Background: the lift-off hatches of a machine bed are flat steel sheets, 1270 x 340 x 2 mm. Each gets one of these along its lower edge and one along its upper edge, on the back.

Requirements:
- Carried flat by its ends, the finished hatch (9 kg) must not sag more than 5 mm.
- Behind the hatch is a frame of 2 mm sheet with an opening of 1240 x 310 mm, centred on it. The part must pass through that opening.
- The lower one also carries the hatch: it stands on the opening's lower edge, directly behind the sheet.
- A retaining bar, 3 mm thick, hangs from the lower one. The bar's front lies 3.6 mm behind the hatch's back.
- 600 a year, indoors.

The bare sheet would sag about 37 mm when carried flat, so it needs depth behind it. An angle of 20 x 20 x 2 has I = 2,900 mm⁴ against 227 for the whole sheet. Two of them bring the sag to about 2 mm.

An angle also suits the other jobs. One leg lies on the sheet for welding. The other stands out 20 mm, rests on the opening's edge, and offers a flat underside to the retaining bar, which ends 6.6 mm behind the hatch.

I saw it from S235 angle to 1,236 mm, which leaves 2 mm at each end of the opening. Stock angle needs no bending, and the sheet's own edges can't be folded back instead, as they would land on the frame behind. It is powder coated with the hatch.

CAD program (build123d, mm):

```python
"""Hatch stiffener."""

from build123d import *

def both(half):
    return -half, half


HATCH = (1270, 340)
REBATE_LAP = 15
STIFFENER = (20, 20, 2)
STIFFENER_L = HATCH[0] - 2 * REBATE_LAP - 4


def block(x, y, z, mode=Mode.ADD):
    """A box between limits."""
    with Locations((sum(x) / 2, sum(y) / 2, sum(z) / 2)):
        Box(*(abs(b - a) for a, b in (x, y, z)), mode=mode)


w, h, wall = STIFFENER
with BuildPart() as angle:
    block(both(STIFFENER_L / 2), (0, w), (0, wall))
    block(both(STIFFENER_L / 2), (0, wall), (0, h))

result = angle.part
```
